Two white panels, left and right, screen the equipment deck of an indoor robot. Each lies against an upright flange of the deck, 284 mm long and 27 mm high. From the flange's lower front corner, M4 nuts sit 24, 140 and 256 mm back and 16 mm up. The tyre's inner face turns 6 mm outside the flange, below the deck in front. Under the deck a drive housing rises to 29 mm below the corner, 68 mm back. A plug or antenna sticks out sideways 190 to 210 mm back, with its underside 102 mm up. The panel should run forward past the flange to meet the cowl, whose rear edge slopes back as it rises: it is 66 mm in front of the corner at 7 mm up, and 16 mm behind it at 154 mm up. It bears no load but a knock. At 100 robots a year, 200 are needed.

Only 6 mm lies between flange and tyre, so the panel must be thin and flat. Sheet ABS of 3 mm leaves 3 mm to the tyre. It is cut on a router, since a laser melts and chars ABS and drives off poisonous fumes, and at about 350 mm long it would be awkward to print. With nothing but through holes in it, the same piece turned over serves the other side.

The outline runs from 64 mm in front of the flange to its rear end. The lower edge hides the deck's edge almost to its rear end and passes about 8 mm above the drive housing. The top slopes down to the rear and passes 16 mm under the plug, which can be pulled with the panel on.

Three 5.5 mm holes for M4 screws give 0.75 mm of play all round, enough to line the panel up with the cowl. Corners are rounded to 3 mm, since hands pass them when the robot is lifted.

The part in CadQuery (millimetres):

```python
"""Side panel. X runs back from the flange's front end, Y up from the floor and Z through the sheet.
The flange's lower front corner is at (0, 163)."""

import cadquery as cq

CLEAR = {2: 2.4, 2.5: 2.9, 3: 3.4, 4: 4.5, 5: 5.5, 8: 8.5}
PANEL_T = 3
PANEL = [(-64, 168), (-40, 150), (88, 140), (200, 146), (284, 166), (284, 192), (228, 246), (-7, 272)]
PANEL_HOLES = [(y, 179) for y in (24, 140, 256)]

panel = (
    cq.Workplane("XY")
    .polyline(PANEL)
    .close()
    .extrude(PANEL_T)
    .edges("|Z")
    .fillet(3)
    .faces(">Z")
    .workplane(origin=(0, 0, PANEL_T))
    .pushPoints(PANEL_HOLES)
    .hole(CLEAR[5])
)

result = panel
```
